Fixed case of a robot joint, under 105 mm across. Datum: axis and rear rim, z = 0.

- Limb: eight M4 on 85 mm from 0°, front face z = 31.5; 30 N m.
- Gear case: 91.55 mm flange against your inside wall, z = 25.5; seven M2.5 on 86 mm (every 45° from 22.5°, none at 112.5°); 2 mm pin 35 mm out at 0°. Two M2 tips on 86 mm stand 1 mm proud at 103° and 143°. Its 54 mm bore is open down to z = 23.8, where your case must shut in a toothed ring and its three keys. It brings the winding's 36 W.
- Output bearing: 50 × 6 mm, from z = 24.9. Its 59.95 mm clamp ring lands at z = 30.75; three M2.5 on 54.4 mm from −22.5°.
- Three 20.04 mm gears, 14.4 mm out from −12°, must pass forwards.
- Rear plate: 91.9 mm spigot, 4 mm deep; eight radial M2 at z = 2.2 from 22.5°.
- An 89.4 mm rotor spins inside.
- Five leads, up to 1.5 mm thick, run down the wall at 123°, from 45.5 mm radius. They first arch through a gap in the gear case's flange, and rise to z = 26.75 between 37 and 45.2 mm radius, within 5 mm either side of 123°.

1,000 yearly, indoors.

The case must centre a bearing, a gear case and a rear plate on one axis and pass heat to the limb. I turn it from 6061-T6 billet, which conducts well, then mill it and anodise it black.

The drum is 96 mm outside and 92 inside. The leads' groove leaves 0.9 mm of its 2 mm wall. The front wall is 6 mm thick, and the torque puts 30/(8 × 0.0425) = 88 N on each M4.

The bearing seat, 50.03 mm for bonding, is nearly as deep as the wall, so its shoulder hangs 1.6 mm below the wall as a lip. Three 20.64 mm scallops in that lip let the gears out forwards.

Sixteen pockets, 2 mm deep, lighten the face. Ribs stay at the M4 holes and over the gear case's blind holes, which end 0.8 mm or more under a rib's face and would break through a pocket.

CAD program (CadQuery, mm):

```python
"""Housing. The solid's z = 0 is its rear rim; the levels named _Z count from 16.5 mm behind that rim."""

import math
import cadquery as cq

SEAM_Z = 16.5  # housing on rear plate
FACE_Z = 48  # mounting face
EDGE = 0.2  # broken edge
LEAD_IN = 0.4  # on bores, seats and spigots
RETAINED = 0.03  # play of a seat that is bonded with retaining compound
CUP_PRESS = 0.02
RETAINER_TAKE_UP = 0.15  # the retainer's rim lands on the housing before the ring can dish
THREADS = {2: (0.4, 1.6, 2.2), 2.5: (0.45, 2.05, 2.7), 3: (0.5, 2.5, 3.4), 4: (0.7, 3.3, 4.5)}  # pitch, tap drill, clearance hole
MOUTH = 0.4  # a tapped hole's chamfer, over its diameter
DRILL_POINT = 140  # degrees
SUNK_HEADS = {2: (3.8, 1.3), 2.5: (4.7, 1.5)}  # DIN 7991 head and key
SUNK = 0.05  # a countersunk head lies this far under its face
CARRIER_BEARING = (40, 50, 6, 43, 47)  # 6708
CARRIER_SEAT_D, CARRIER_BORE_D, CARRIER_W = CARRIER_BEARING[:3]
OUTER_SEAT_D = CARRIER_BORE_D + RETAINED
CARRIER_LIP_D = 48  # shoulders on the outer rings
UPPER_BEARING_Z = 41.4
CLAMP_Z = UPPER_BEARING_Z + CARRIER_W
DRUM_D = 96
DRUM_BORE_D = 92
WALL_Z = 42  # inside of the front wall
LIP_D, LIP_Z = 53.6, 40.4  # the bearing's seat hangs under the wall, and shuts the ring gear and its keys in
HUB_PILOT_D, HUB_PILOT_Z = 91.6, 39.5
RECESS_D, RECESS_Z = 60, CLAMP_Z - RETAINER_TAKE_UP
MOUNT_PCD, MOUNT_COUNT, MOUNT_M = 85, 8, 4
MOUNT_PITCH = 360 / MOUNT_COUNT
POCKET_FROM_D, POCKET_D, POCKET_Z = 59, 90, 46
WIDE_RIB, NARROW_RIB = 5.8, 3.3
RIB_FROM, RIB_TO = 33.5, 41.5  # the ribs' straight length, from the axis
RIB_FOOT, RIB_HEAD = 1.9, 2.2  # how far each side flares at the recess and at the rim
POCKET_R, FOOT_R = 1.6, 5
RADIAL_Z, RADIAL_COUNT, RADIAL_M, RADIAL_L = 18.7, 8, 2, 5
RADIAL_ANGLE = MOUNT_PITCH / 2
RETAINER_PCD, RETAINER_COUNT, RETAINER_ANGLE = 54.4, 3, -22.5
RETAINER_M = 2.5
MODULE = 0.6
SHIFT = 0.3
SUN_TEETH, PLANET_TEETH, PLANETS = 16, 32, 3
PIN_R = MODULE * (SUN_TEETH + PLANET_TEETH) / 2
PLANET_D = MODULE * (PLANET_TEETH + 2 - 2 * SHIFT)
PLANET_WAY_D = PLANET_D + 0.6  # scallops in the housing's lip: the three gears come out at the front
KEY_D = 2
OUTPUT_ANGLE = -12
PIN_ANGLES = [OUTPUT_ANGLE + k * 360 / PLANETS for k in range(PLANETS)]
HUB_PCD = 86
HUB_M = 2.5
HUB_THREAD = 4.1
HUB_DOWEL_R, HUB_DOWEL_ANGLE = 35, 0  # under a wide rib
DOWEL_SEAT_D = KEY_D - CUP_PRESS
LEAD_ANGLE = 123
NOTCH_FROM, NOTCH_TO, NOTCH_W, NOTCH_R, NOTCH_Z = 35.5, 45.6, 11, 3.2, 43.5  # in the front wall
GROOVE_D, GROOVE_R, GROOVE_SWEEP = 94.2, 5, 3  # in the drum's wall
GUARD_SPREAD = 20
DIMPLE_D, DIMPLE_DEPTH = 2.6, 1.6  # in the front wall, for the two M2 tips
GUARD_ANGLES = [LEAD_ANGLE - GUARD_SPREAD, LEAD_ANGLE + GUARD_SPREAD]
HUB_SCREW_ANGLES = [a for a in ((k + 0.5) * MOUNT_PITCH for k in range(MOUNT_COUNT)) if abs(a - LEAD_ANGLE) > GUARD_SPREAD]


def polar(radius, angle, across=0):
    """The point at that radius and angle, moved across the ray to its left."""
    c, s = math.cos(math.radians(angle)), math.sin(math.radians(angle))
    return radius * c - across * s, radius * s + across * c


def ring_of(count, first=0):
    return [first + k * 360 / count for k in range(count)]


def at(level):
    """A workplane at that level, centred on the axis."""
    return cq.Workplane("XY", origin=(0, 0, level))


def chamfered(corners):
    """(diameter, level) points of a turned outline; a third number chamfers that corner."""
    points = []
    for k, (d, z, *size) in enumerate(corners):
        for other in (corners[k - 1], corners[(k + 1) % len(corners)]) if size else ():
            share = size[0] / math.hypot((other[0] - d) / 2, other[1] - z)
            points.append((d + (other[0] - d) * share, z + (other[1] - z) * share))
        points += [] if size else [(d, z)]
    return points


def turned(corners, datum=0):
    """A turned piece whose own z = 0 lies at the level datum."""
    points = [(d / 2, z - datum) for d, z in chamfered(corners)]
    return cq.Workplane("XZ").polyline(points).close().revolve(360, (0, 0, 0), (0, 1, 0))


def point_length(d):
    return d / 2 / math.tan(math.radians(DRILL_POINT / 2))


def drilled_depth(m, thread):
    """Depth of the tap drill's full diameter under a blind thread."""
    return thread + 1.6 * THREADS[m][0]


def blind_tap(m, thread):
    """The room of a blind tapped hole, going up from z = 0."""
    core, deep = THREADS[m][1], drilled_depth(m, thread)
    return turned([(0, 0), (m + MOUTH, 0), (m, MOUTH / 2), (m, thread), (core, thread), (core, deep), (0, deep + point_length(core))])


def sunk_hole(m, above=0):
    """Diameter, countersink diameter and cone of a hole for a countersunk screw, starting so far above the face."""
    return dict(diameter=THREADS[m][2], cskDiameter=SUNK_HEADS[m][0] + 2 * (SUNK + above), cskAngle=90)


def radial_place(angle, level, radius):
    """A workplane on the drum with its z axis pointing outward."""
    return cq.Workplane(cq.Plane(origin=(*polar(radius, angle), level), xDir=(0, 0, 1), normal=(*polar(1, angle), 0)))


def pocket_outline():
    """One face pocket, between the wide rib on +x and the next narrow rib; it runs in under the retainer's edge."""
    sides = []
    for angle, way, rib in ((0, 1, WIDE_RIB), (MOUNT_PITCH / 2, -1, NARROW_RIB)):
        head, foot = rib / 2 + RIB_HEAD, rib / 2 + RIB_FOOT
        along = (math.sqrt((POCKET_FROM_D / 2) ** 2 - foot**2), RIB_FROM, RIB_TO, math.sqrt((POCKET_D / 2) ** 2 - head**2))
        sides.append([polar(s, angle, way * t) for s, t in zip(along, (foot, rib / 2, rib / 2, head))])
    wire = (
        cq.Workplane("XY")
        .moveTo(*sides[0][0])
        .lineTo(*sides[0][1])
        .lineTo(*sides[0][2])
        .lineTo(*sides[0][3])
        .threePointArc(polar(POCKET_D / 2, MOUNT_PITCH / 4), sides[1][3])
        .lineTo(*sides[1][2])
        .lineTo(*sides[1][1])
        .lineTo(*sides[1][0])
        .threePointArc(polar(POCKET_FROM_D / 2, MOUNT_PITCH / 4 + 1), sides[0][0])
        .wire()
        .val()
    )
    outline = cq.Face.makeFromWires(wire)
    outline = outline.fillet2D(POCKET_R, [v for v in outline.Vertices() if not RIB_FROM < math.hypot(v.X, v.Y) < RIB_TO])
    return outline.fillet2D(FOOT_R, [v for v in outline.Vertices() if RIB_FROM < math.hypot(v.X, v.Y) < RIB_FROM + 1])


def groove(height):
    """The leads' groove in the housing wall, on +x."""
    middle, inner = GROOVE_D / 2 - GROOVE_R, GROOVE_D / 2 - 2 * GROOVE_R
    return (
        cq.Workplane("XY")
        .moveTo(*polar(GROOVE_D / 2, -GROOVE_SWEEP))
        .threePointArc((GROOVE_D / 2, 0), polar(GROOVE_D / 2, GROOVE_SWEEP))
        .threePointArc(polar(middle, GROOVE_SWEEP, GROOVE_R), polar(inner, GROOVE_SWEEP))
        .threePointArc((inner, 0), polar(inner, -GROOVE_SWEEP))
        .threePointArc(polar(middle, -GROOVE_SWEEP, -GROOVE_R), polar(GROOVE_D / 2, -GROOVE_SWEEP))
        .wire()
        .extrude(height)
    )


DOWEL_DEPTH = 2 * KEY_D  # in the front wall; the drill's point stays clear of the mounting face
DOWEL_DRILLED = DOWEL_DEPTH + 0.6


face, wall, lip = FACE_Z - SEAM_Z, WALL_Z - SEAM_Z, LIP_Z - SEAM_Z
housing = turned([(DRUM_D, SEAM_Z, EDGE / 2), (DRUM_D, FACE_Z, 1.5 * EDGE), (RECESS_D, FACE_Z, EDGE / 2), (RECESS_D, RECESS_Z),
                  (OUTER_SEAT_D, RECESS_Z, 1.5 * EDGE), (OUTER_SEAT_D, UPPER_BEARING_Z), (CARRIER_LIP_D, UPPER_BEARING_Z), (CARRIER_LIP_D, LIP_Z), (LIP_D, LIP_Z), (LIP_D, WALL_Z),
                  (HUB_PILOT_D, WALL_Z), (HUB_PILOT_D, HUB_PILOT_Z), (DRUM_BORE_D, HUB_PILOT_Z - LEAD_IN), (DRUM_BORE_D, SEAM_Z, LEAD_IN)], SEAM_Z)

pocket = cq.Workplane(obj=cq.Solid.extrudeLinear(pocket_outline(), cq.Vector(0, 0, POCKET_Z - FACE_Z))).translate((0, 0, face))
pockets = pocket.mirror("XZ", union=True)
for a in ring_of(MOUNT_COUNT):
    housing = housing.cut(pockets.rotate((0, 0, 0), (0, 0, 1), a))

housing = (
    housing.copyWorkplane(at(face))
    .pushPoints([polar(MOUNT_PCD / 2, a) for a in ring_of(MOUNT_COUNT)])
    .cskHole(MOUNT_M, MOUNT_M + MOUTH, 90, FACE_Z - LIP_Z)
)
housing = (
    housing.copyWorkplane(at(RECESS_Z - SEAM_Z))
    .pushPoints([polar(RETAINER_PCD / 2, a) for a in ring_of(RETAINER_COUNT, RETAINER_ANGLE)])
    .cskHole(RETAINER_M, RETAINER_M + MOUTH, 90, RECESS_Z - LIP_Z + 1)
)
for a in ring_of(RADIAL_COUNT, RADIAL_ANGLE):
    housing = (
        housing.copyWorkplane(radial_place(a, RADIAL_Z - SEAM_Z, DRUM_D / 2 + EDGE))
        .pushPoints([(0, 0)])
        .cskHole(depth=RADIAL_L, **sunk_hole(RADIAL_M, EDGE))
    )
housing = housing.cut(
    at(lip).pushPoints([polar(PIN_R, a) for a in PIN_ANGLES]).circle(PLANET_WAY_D / 2).extrude(UPPER_BEARING_Z - LIP_Z)
)

# screws and dowel of the gear case
tap = blind_tap(HUB_M, HUB_THREAD)
for a in HUB_SCREW_ANGLES:
    housing = housing.cut(tap.translate((*polar(HUB_PCD / 2, a), wall)))
housing = housing.cut(
    at(wall).pushPoints([polar(HUB_DOWEL_R, HUB_DOWEL_ANGLE)]).circle(DOWEL_SEAT_D / 2).extrude(DOWEL_DRILLED)
)

# the leads' groove and notch, and room for the two M2 tips
housing = housing.cut(groove(wall).rotate((0, 0, 0), (0, 0, 1), LEAD_ANGLE))
notch = (
    at(wall)
    .center((NOTCH_FROM + NOTCH_TO) / 2, 0)
    .rect(NOTCH_TO - NOTCH_FROM, NOTCH_W)
    .extrude(NOTCH_Z - WALL_Z)
    .edges("|Z")
    .fillet(NOTCH_R)
)
housing = housing.cut(notch.rotate((0, 0, 0), (0, 0, 1), LEAD_ANGLE))
housing = housing.cut(
    at(wall).pushPoints([polar(HUB_PCD / 2, a) for a in GUARD_ANGLES]).circle(DIMPLE_D / 2).extrude(DIMPLE_DEPTH)
)

result = housing
```
